A pin lock under a prosthetic socket needs a body. Datum: the liner pin's axis at the body's top face; x points to the release side.

- The body slides along x into a printed seat, 19.55 mm wide and 22.7 mm high. Its front face lies at x 26.
- A pin of 6.35 mm comes down from above and passes through.
- A guide with an M12 x 1 thread, entering 5.5 mm, clamps the body from above.
- An 11.85 mm plunger slides along x, 12 mm below the top. Its spring is 8 mm across and is seated at x -23.5.
- An M3 button-head screw, 6 mm long, at x -12 enters from above to limit the plunger. Its tip stands in a slot 2.6 mm deep in the plunger's top.
- A release lever may be added: four M2.5 screws on a 14 mm square round the plunger.
- Sweat and fresh water; low mass; 400 a year.

The seat's size suits a stock bar of 19.05 × 22.225 mm, so the outside needs only sawing to 52 mm. I use 6061-T6 aluminium for its mass and anodise it black against sweat and the plunger's rubbing.

The plunger's bore is 12 mm, 0.15 over the plunger, and leaves 3.5 mm of wall on either side. It goes in 49.5 mm from the front, so the last 2.5 mm of the bar close it and seat the spring. A 0.6 mm chamfer leads the plunger in.

From above come the M12 x 1 thread, 7 mm deep for a guide that enters 5.5, and a 6.8 mm hole that passes the pin right through. The M3 hole has a 6.2 mm counterbore that sinks the screw's head below the top, so the body can still slide into its seat. A 3 mm hole at the spring's end drains the bore. The lever's four M2.5 holes are 5 mm deep.

The model, in CadQuery:

```python
"""Lock housing. The liner pin's axis is at x = y = 0; the top face lies at z = 28.5, not at 0."""

import cadquery as cq

LOCK_W, LOCK_H, LOCK_TOP = 19.05, 22.225, 28.5  # the housing's bar
SPRING_DRAIN_D = 3
PORT_H, PORT_FACE, PORT_D, PORT_END = 16.5, 26, 12, -23.5
PORT_LEAD = 0.6
PORT_SCREWS, PORT_SCREW_D, PORT_SCREW_DEPTH = 14, 2.5, 5  # four M2.5 on a square
PIN_HOLE = 6.8
GUIDE_D = 12
GUIDE_PITCH = 1
GUIDE_TAPPED, GUIDE_DRILLED = 7, 12  # depths in the housing
PLUNGER_D = 11.85
STOP_D = 3
STOP_L = 6
STOP_AT = -12
STOP_BORE = 6.2
STOP_DEPTH = 2.6
STOP_GAP = 0.6
TOP = cq.Workplane("XY", origin=(0, 0, LOCK_TOP))
ALONG_PORT = cq.Workplane("YZ", origin=(PORT_FACE, 0, PORT_H))
SPRING_DRAIN_AT = PORT_END + SPRING_DRAIN_D / 2 + 1
STOP_SEAT = PORT_H + PLUNGER_D / 2 - STOP_DEPTH + STOP_GAP + STOP_L


def lock_body(gap=0.0):
    """The bar of the lock housing, or with a gap its seat in the socket; the pin guide draws it up against the seat's roof."""
    return (
        cq.Workplane("XY", origin=(0, 0, LOCK_TOP))
        .rect(2 * (PORT_FACE + gap), LOCK_W + 2 * gap)
        .extrude(-(LOCK_H + 2 * gap))
    )


def port_screws():
    return [(y * PORT_SCREWS / 2, z * PORT_SCREWS / 2) for y in (-1, 1) for z in (-1, 1)]


housing = (
    lock_body()
    .copyWorkplane(TOP)
    .pushPoints([(0, 0)])
    .cboreHole(GUIDE_D - GUIDE_PITCH, GUIDE_D, GUIDE_TAPPED, GUIDE_DRILLED)
    .pushPoints([(0, 0)])
    .hole(PIN_HOLE)
    .copyWorkplane(ALONG_PORT)
    .pushPoints([(0, 0)])
    .cskHole(PORT_D, PORT_D + 2 * PORT_LEAD, 90, PORT_FACE - PORT_END)
    .pushPoints(port_screws())
    .hole(PORT_SCREW_D, PORT_SCREW_DEPTH)
    .copyWorkplane(TOP)
    .pushPoints([(STOP_AT, 0)])
    .cboreHole(STOP_D, STOP_BORE, LOCK_TOP - STOP_SEAT, LOCK_TOP - PORT_H)
    .pushPoints([(SPRING_DRAIN_AT, 0)])
    .hole(SPRING_DRAIN_D)
)

result = housing
```
